On a walking exoskeleton, each leg hangs from a plate at the hip. This part joins that plate to the pelvic frame and lets a therapist set how far the leg leans.

- Datum: the frame's flat outer face, the hip axis for height, and the frame's centreline.
- Frame: four M6 screws come through it at 87 and 133 mm height, 17 mm either side of centre. Two 5 mm dowels stand 6 mm proud on the centreline at the same heights.
- Leg plate: 50 mm wide and 10 mm thick, with M5 threads in both edges. The lowest pair is the pivot, 32 mm out from the face and 86.4 mm high. The others lie 35 and 48 mm further up the plate.
- As first set, the plate's top leans 4° outward. It must swing 7° the other way, with positive limits, and clamp anywhere between.
- Load: 110 N m about the left-right axis, reversing.
- 100 a year, used alike on both sides.

Gripping the plate by its edges leaves its faces free to swing, so the block is a fork. I mill it from 7075-T6, because the cheeks are thin and threads go into the base.

The block is 62 mm wide with a gap of 50.1 mm, which leaves cheeks of just under 6 mm. They close the 0.1 mm of play when the M5 screws are tightened. The lowest screw turns in a 5.1 mm hole. The upper two run in 5.4 mm slots whose ends stop the swing at 0 and 7°.

The base is 15 mm thick and threaded right through for the M6 screws. The dowels carry the torque if the screws slip: 110 N m over 46 mm is 2.4 kN each, or 122 MPa in shear. The lower dowel fits a reamed hole and the upper one a short upright slot, so their spacing need not match exactly.

The model, in FreeCAD:

```python
"""Hip block. A fork, whose cheeks are clamped on the hip plate's edges.

x runs outward from the wearer's middle, with the frame's outer face at x = 167; z is the height above the hip axis.
"""

import FreeCAD as App
import Part
from FreeCAD import Vector

HIP_X = 202  # from the middle to the thigh body's inner face
SIDE_TILT, TILT_TRAVEL = 4, 7  # the legs lean inward, and are set further out for narrow hips
PITCH = {2: 0.4, 2.5: 0.45, 3: 0.5, 4: 0.7, 5: 0.8, 6: 1, 8: 1.25}
TAP_DRILL = {2: 1.6, 2.5: 2.05, 3: 2.5, 4: 3.3, 5: 4.2, 6: 5, 8: 6.8}
LEAD_IN = 0.4
PIN_TIGHT = 0.03
DOWEL_D, DOWEL_L, DOWEL_DEPTH = 5, 12, 6
DOWEL_SLOT, DOWEL_SLOT_DEPTH = (6, 5.04), 7  # where a pilot or another dowel locates the piece, the dowel only clocks it, in a slot that points there
OUTPUT_Z = -4  # the hip plate's outer face, from the thigh body's inner face
LINK_T = 10
BLOCK_H, BLOCK_X = (78, 142), 209  # hip block, above the hip's axis and out from the middle
BLOCK_W, BLOCK_BASE, HIP_PLATE_W, FORK_PLAY = 62, 15, 50, 0.1
TILT_SCREWS = (86, 121, 134)
TILT_PIVOT = 5.1
TILT_SLOT = 5.4
ARM_SCREW_H, ARM_SCREW_Y = (87, 133), 17  # countersunk in the frame; a dowel stands between each pair
ARM_X = 155
ARM_T = 12
X, Y, Z = Vector(1, 0, 0), Vector(0, 1, 0), Vector(0, 0, 1)


def drill(shape, spots, way, d, depth):
    for spot in spots:
        shape = shape.cut(Part.makeCylinder(d / 2, depth, spot, way))
    return shape


def tap(shape, spots, way, size, depth):
    """A thread, and its core hole three pitches deeper."""
    shape = drill(shape, spots, way, size, depth)
    return drill(shape, spots, way, TAP_DRILL[size], depth + 3 * PITCH[size])


def dowel_seats(shape, spots, way, tight):
    """Reamed blind holes: a dowel is pressed to the floor of the tight one, and slips into the other."""
    d, depth = (DOWEL_D - PIN_TIGHT, DOWEL_DEPTH) if tight else (DOWEL_D, DOWEL_L - DOWEL_DEPTH + 0.5)
    shape = drill(shape, spots, way, d, depth)
    return drill(shape, spots, way, DOWEL_D - 0.2, depth + 0.6)


def make_slot(a, b, width, depth):
    """A slot between the centres of its two ends, extruded by the vector depth."""
    along = (b - a).normalize() * (width / 2)
    side = along.cross(depth).normalize() * (width / 2)
    outline = Part.Wire([
        Part.LineSegment(a + side, b + side).toShape(),
        Part.Arc(b + side, b + along, b - side).toShape(),
        Part.LineSegment(b - side, a - side).toShape(),
        Part.Arc(a - side, a - along, a + side).toShape(),
    ])
    return Part.Face(outline).extrude(depth)


ARM_HOLES = [Vector(ARM_X, k * ARM_SCREW_Y, h) for h in ARM_SCREW_H for k in (-1, 1)]
ARM_DOWELS = [Vector(ARM_X + ARM_T, 0, h) for h in ARM_SCREW_H]  # pressed into the arm; the block has a hole for the lower and a slot for the upper


def tilt_centre(h, outward=0):
    """Where a screw in the hip plate's edge lies, with the leg swung outward by so many degrees."""
    lean = App.Rotation(Y, SIDE_TILT)
    pivot, at = (Vector(HIP_X, 0, 0) + lean.multVec(Vector(OUTPUT_Z - LINK_T / 2, 0, v)) for v in (TILT_SCREWS[0], h))
    return pivot + App.Rotation(Y, -outward).multVec(at - pivot)


def tilt_slot(h):
    """The centres of a slot's two ends, which meet the screw at both limits."""
    a, b = tilt_centre(h), tilt_centre(h, TILT_TRAVEL)
    play = (b - a).normalize() * ((TILT_SLOT - 5) / 2)
    return a + play, b - play


seat_x = ARM_X + ARM_T
height = BLOCK_H[1] - BLOCK_H[0]
block = Part.makeBox(BLOCK_X - seat_x, BLOCK_W, height, Vector(seat_x, -BLOCK_W / 2, BLOCK_H[0]))
block = block.makeFillet(2, [e for e in block.Edges if e.BoundBox.XLength > 1])

gap = HIP_PLATE_W + FORK_PLAY
block = block.cut(Part.makeBox(BLOCK_X, gap, height + 20, Vector(seat_x + BLOCK_BASE, -gap / 2, BLOCK_H[0] - 10)))
mouth = [
    e for e in block.Edges
    if abs(e.CenterOfMass.x - BLOCK_X) < 0.01 and abs(abs(e.CenterOfMass.y) - gap / 2) < 0.01
]
block = block.makeChamfer(LEAD_IN, mouth)

block = tap(block, [spot + Vector(ARM_T, 0, 0) for spot in ARM_HOLES], X, 6, BLOCK_BASE)
block = dowel_seats(block, ARM_DOWELS[:1], X, tight=False)
slot_l, slot_w = DOWEL_SLOT
reach = Z * ((slot_l - slot_w) / 2)
block = block.cut(make_slot(ARM_DOWELS[1] - reach, ARM_DOWELS[1] + reach, slot_w, X * DOWEL_SLOT_DEPTH))

block = drill(block, [tilt_centre(TILT_SCREWS[0]) + Vector(0, BLOCK_W / 2, 0)], Vector(0, -1, 0), TILT_PIVOT, BLOCK_W)
for a, b in map(tilt_slot, TILT_SCREWS[1:]):
    start = Vector(0, -BLOCK_W, 0)
    block = block.cut(make_slot(a + start, b + start, TILT_SLOT, Y * (2 * BLOCK_W)))

result = block.removeSplitter()
Part.show(result)
```
